- Links a toy truck's front suspension to a steering knuckle; one on each side.
- Datum: where kingpin axis and axle cross; x outward, y toward the truck's middle, z up.
- Suspension: 2 mm pins along y at x -4.5, z ±11, fixed in forks with 8.4 mm between their eyes.
- Knuckle: ears 5.8 wide at z ±5.2 to ±8.05, turning on two headed 2 mm kingpins, 6 long, one from above and one from below.
- Through the middle: a 4 mm drive shaft at up to 15 degrees, and a 9 mm cup on the knuckle's axle that begins at x -2.4 and steers along.
- Steering works to 26 degrees with the knuckle's arm swung inboard, and to 21 outboard; the shaft's joint allows 28.5. A knocked wheel must stop between. The knuckle arm's inner edge runs through (-0.8, 12.6) and (4.2, 6.6) when straight.
- Landing: 50 N up, 15.5 outside the kingpins.
- 200,000 a year.

The carrier is a 4 mm upright web inboard of the kingpin, with two hinge eyes and two plates for the kingpins. It is moulded in glass-filled nylon, since the landing bends it between pins only a few millimetres apart.

At full lock the axle's cup swings back to x -4.1, past the web's front face at -3.4. A 12 mm hole gives it and the drive shaft room.

The ends of the web are cut along the line where the knuckle arm's edge lies at 28.5 degrees. The end toward the truck's middle meets it flat when the arm swings inboard, and spares the joint. The other way the arm leaves the web, and only the steering bar's stop, at 21 degrees, holds the wheel through its link.

The eyes are 8 mm wide, 0.2 short of the forks on each side, with free 2.2 mm holes. The plates are 3.1 thick, lie 0.15 outside the ears, and grip the kingpins in 1.96 mm holes. Top and bottom are alike, so one piece turned over serves the other side.

The part in OpenSCAD (millimetres):

```openscad
// Hub carrier.

$fn = 96;
eps = 0.01;

SIDES = [1, -1];
PIVOT_IN = 4.5;  // hinge pins: inboard of the kingpin
PIVOT_UP = 11;   // and above and below the axle
DRAFT = 1;
PIN_TIGHT = 1.96;
PIN_FREE = 2.2;
LEAD_IN = 0.4;
EYE_R = 2.7;
LUG = 4;
PLATE_Z = [8.2, 11.3];
CARRIER_WEB = [-7.4, -3.4];  // both faces of a carrier's web, from the kingpin
CARRIER_NECK = -7;           // the back of the necks that join it to its eyes, from the kingpin
LOCK_STOP = 28.5;  // a knuckle that is knocked back meets its carrier, so many degrees from straight

KNUCKLE_EDGE = [[-0.8, 12.6], [4.2, 6.6]];  // the inner edge of a knuckle's arm

function turn(p, a) = [p.x * cos(a) - p.y * sin(a), p.x * sin(a) + p.y * cos(a)];

stop = [for (p = KNUCKLE_EDGE) turn(p, LOCK_STOP)];
far = 2 * stop[0] - stop[1];
near = stop[1];

// A centred profile of the given size, drawn both ways along y; it narrows from the parting of its mould.
module parted(size, reach) {
    inset = 2 * reach * tan(DRAFT);
    rotate([90, 0, 0])
        hull()
            for (m = [0, 1])
                mirror([0, 0, m])
                    linear_extrude(reach, scale = [1 - inset / size.x, 1 - inset / size.y])
                        children();
}

module parted_block(x0, x1, up, reach) {
    size = [x1 - x0, 2 * up];
    translate([(x0 + x1) / 2, 0, 0])
        parted(size, reach)
            square(size, center = true);
}

module pivot_eyes() {
    for (s = SIDES)
        translate([-PIVOT_IN, 0, s * PIVOT_UP])
            parted([2 * EYE_R, 2 * EYE_R], LUG)
                circle(EYE_R);
}

module pivot_holes() {
    for (s = SIDES)
        translate([-PIVOT_IN, 0, s * PIVOT_UP])
            rotate([90, 0, 0])
                cylinder(h = 10, d = PIN_FREE, center = true);
}

// The end toward the truck's middle is the lock stop; both are cut alike, so the piece fits either way round
module web() {
    intersection() {
        parted_block(CARRIER_WEB[0], CARRIER_WEB[1], 7.6, 12);
        translate([0, 0, -8])
            linear_extrude(16)
                polygon([far, near, [near.x, -near.y], [far.x, -far.y]]);
    }
}

module kingpin_plate() {
    translate([0, 0, PLATE_Z[0]])
        linear_extrude(PLATE_Z[1] - PLATE_Z[0])
            hull()
                for (x = [-PIVOT_IN + 1, 0])
                    translate([x, 0])
                        circle(d = 5.6);
}

// The lead-in of the kingpin's hole
module funnel() {
    translate([0, 0, PLATE_Z[1] - LEAD_IN - 0.1])
        cylinder(h = LEAD_IN + 0.1 + eps, r1 = PIN_TIGHT / 2 - 0.1, r2 = PIN_TIGHT / 2 + LEAD_IN + eps);
}

difference() {
    union() {
        web();
        pivot_eyes();
        parted_block(CARRIER_NECK, CARRIER_WEB[1], PIVOT_UP, LUG);
        for (m = [0, 1])
            mirror([0, 0, m])
                kingpin_plate();
    }
    pivot_holes();
    translate([-10, 0, 0])
        rotate([0, 90, 0])
            cylinder(h = CARRIER_WEB[1] + 0.1 + 10, d = 12);
    cylinder(h = 24, d = PIN_TIGHT, center = true);
    for (m = [0, 1])
        mirror([0, 0, m])
            funnel();
}
```
